A servo motor stands out of the side of a robot's elbow and needs a cover against coolant, dust and collisions with fixtures.

Take the flat seat on the elbow as datum, and the motor's axis as centre. The seat is a ring, 120 mm inside and about 150 mm outside, with six M4 threads on a 134 mm circle, the first 30° from level. The motor reaches 71 mm out from the seat, within a radius of 44 mm. Its power socket, on top, rises to 56 mm above the axis between 27 and 40 mm out; seen from outside, it runs from 1 mm left of the axis to 20.5 mm right. Its encoder socket rises to 52 mm, from 58 mm out to the end.

The motor's cables come from inside the elbow. A round payload label, up to 85 mm, goes on the end face. The cover comes off whenever the motor is serviced. Yearly need: 300.

The motor and its two sockets fit inside a plain round cone, which leaves the sand mould easily. I cast it in A356 with a 4 mm wall and face the rim. Liquid gasket seals it to the seat; the bead passes inside the screw holes, because coolant can run down them.

It is 149 mm across at the seat and tapers toward a 124 mm end, 87 mm out, with a 15 mm edge radius. Inside it is 82 mm deep, so the motor has 11 mm of air at its end. The power socket's corner, at a radius of about 60 mm, clears the wall by nearly 5 mm.

Six bosses run up the inside for the screws. The heads sit 35 mm above the seat, in 8 mm counterbores that open through the sloping wall, so M4 × 45 screws reach the threads and the heads stand out from the slope by less than 2 mm. The upper boss is the closest neighbour of the power socket, with under 3 mm between them.

A 1 mm recess, 86 mm across, protects the label's edge.

CAD program (CadQuery, mm):

```python
"""Elbow cap."""

import cadquery as cq

STOCK = 2.5
COVER_WALL = 4
LABEL_R = 47
LABEL_DEPTH = 1
CAP_R, CAP_END_R, CAP_HEIGHT = 74.5, 62, 87
BOLT_PCD, BOLT_COUNT, BOLT_START = 134, 6, 30
BOLT_CLEARANCE_D, BOLT_SEAT_D, BOLT_GRIP = 4.5, 8, 35
BOSS_R = 7


def turned(profile):
    """A solid about z from (radius, z) corners."""
    return cq.Workplane("XZ").polyline(profile).close().revolve(360, (0, 0, 0), (0, 1, 0))


def bolt_circle(z=0.0):
    return cq.Workplane("XY", origin=(0, 0, z)).polarArray(BOLT_PCD / 2, BOLT_START, 360, BOLT_COUNT, rotate=False)


# The outside, with a shallow recess for the label
outside = turned([
    (0, -STOCK),
    (CAP_R + 0.3, -STOCK),
    (CAP_END_R, CAP_HEIGHT),
    (LABEL_R - 3.5, CAP_HEIGHT),
    (LABEL_R - 4, CAP_HEIGHT - LABEL_DEPTH),
    (0, CAP_HEIGHT - LABEL_DEPTH),
])
outside = outside.edges(">Z").edges(cq.selectors.RadiusNthSelector(-1)).fillet(15)

# The room of the cover, less the bosses of its screws
room_top = CAP_HEIGHT - COVER_WALL - LABEL_DEPTH
room = turned([
    (0, -STOCK),
    (CAP_R + 0.3 - COVER_WALL, -STOCK),
    (CAP_END_R - COVER_WALL, room_top),
    (0, room_top),
])
room = room.edges(">Z").fillet(15 - COVER_WALL)
boss = cq.Solid.makeCone(BOSS_R, BOSS_R + CAP_HEIGHT * 0.03, CAP_HEIGHT, cq.Vector(0, 0, -STOCK))
room = room.cut(bolt_circle().eachpoint(lambda loc: boss.moved(loc)))

# Hollow the casting and face off the stock below the joint
cap = outside.cut(room)
cap = cap.cut(cq.Workplane("XY").circle(CAP_R + 10).extrude(-2 * STOCK))

# Clearance holes through the grip, with a counterbore above the seat of the head
cap = cap.cut(bolt_circle(-0.5).circle(BOLT_CLEARANCE_D / 2).extrude(BOLT_GRIP + 1))
cap = cap.cut(bolt_circle(BOLT_GRIP).circle(BOLT_SEAT_D / 2).extrude(CAP_HEIGHT))

result = cap
```
